Under the sill of a charging post's doorway, something must carry a 3.1 kg door that tilts forward by 30° and lifts out by hand. Taking the doorway's lower edge and the post's outer face as datum, the sill's underside is 1.5 mm down, and the door's 3 mm thick tab comes through a 154 mm wide cut-out with its front 7.5 mm in: four tongues, 25 mm wide at 36 mm pitch, with shoulders between them that must stand 1.5 mm down. At 30° the tongue tips have swung to 23.9 mm in and 15.8 mm down, where they must be stopped against about 430 N in all. Gutter water drains over it; 2,000 a year.

The tongues will rub through any coat, and water runs over the spot, so this is 3 mm stainless 304. It is laser cut, folded once at 4 mm inner radius, and welded under the sill.

Its flat top lies against the sill's underside and carries the shoulders at the right height. Four slots of 27 mm give each tongue 1 mm at both sides. They start 0.25 mm ahead of the tab, as room for two coats, and are 6 mm deep so that a 3 mm tongue can tilt in them.

The flange turns down 23.9 mm in, so the tips land on its flat part. The stop load bends the top at the slots, where 82 mm of the 190 mm width remain: 430 x 12.8 / 123 = 45 MPa, which is low for 304. The ends run 18 mm past the cut-out on each side, onto whole sill, for the weld.

The part in build123d (millimetres):

```python
"""Hinge receiver. Welded under the sill. The tab's tongues pass its slots and stop on its flange.

The origin is the middle of the doorway's lower edge, in the post's outer face: x across, y up that face, z out of it."""

from math import cos, radians, sin
from build123d import *

SHEET = 1.5  # thickness of the post's skin and of the sill
HINGE_T, HINGE_BEND = 3, 4  # thickness and inner radius of the door's tab and its receiver
TONGUES = 4
TONGUE_W = 25
TONGUE_PITCH = 36
TAB_KNEE_Y, TONGUE_L, TONGUE_ANGLE = -7, 16, 15
TONGUE_PLAY = 1
PIVOT_Y, PIVOT_Z = -SHEET, -7.5  # front edge of the shoulders; ahead of it the door keeps enough flange to lie on the V-die
DOOR_TILT = 30
RECEIVER_W, RECEIVER_H, RECEIVER_SLOT, COATS = 190, 24, 6, 0.25  # COATS: room between two coated faces
TONGUE_SWING = radians(TONGUE_ANGLE + DOOR_TILT)
STOP_Z = PIVOT_Z + (TAB_KNEE_Y - PIVOT_Y) * sin(radians(DOOR_TILT)) - HINGE_T / 2 * (cos(radians(DOOR_TILT)) + cos(TONGUE_SWING)) - TONGUE_L * sin(TONGUE_SWING)
DOWN = (Align.CENTER, Align.CENTER, Align.MAX)


def folded(path, thickness, radius):
    """The section of a sheet folded along this middle line, with that inner radius."""
    points = [Vector(p) for p in path]
    ways = [(b - a).normalized() for a, b in zip(points, points[1:])]
    normals = [Vector(-w.Y, w.X) for w in ways]
    mitres = [(a + b) * (thickness / 2 / (1 + a.dot(b))) for a, b in zip(normals[:1] + normals, normals + normals[-1:])]
    with BuildSketch() as section:
        Polygon(*[p - m for p, m in zip(points, mitres)], *[p + m for p, m in zip(points, mitres)][::-1], align=None)
        for point, mitre, before, after in zip(points[1:], mitres[1:], ways, ways[1:]):
            inward = mitre if before.cross(after).Z > 0 else -mitre
            fillet(section.vertices().sort_by_distance(point - inward)[0], radius + thickness)
            fillet(section.vertices().sort_by_distance(point + inward)[0], radius)
    return section.sketch


with BuildPart() as receiver:
    with BuildSketch(Plane.YZ):
        add(folded([(PIVOT_Y - HINGE_T / 2, -SHEET), (PIVOT_Y - HINGE_T / 2, STOP_Z - HINGE_T / 2), (PIVOT_Y - RECEIVER_H, STOP_Z - HINGE_T / 2)], HINGE_T, HINGE_BEND))
    extrude(amount=RECEIVER_W / 2, both=True)
    with Locations((0, PIVOT_Y, PIVOT_Z + COATS)), GridLocations(TONGUE_PITCH, 0, TONGUES, 1):
        Box(TONGUE_W + 2 * TONGUE_PLAY, 3 * HINGE_T, RECEIVER_SLOT, align=DOWN, mode=Mode.SUBTRACT)

result = receiver.part
```
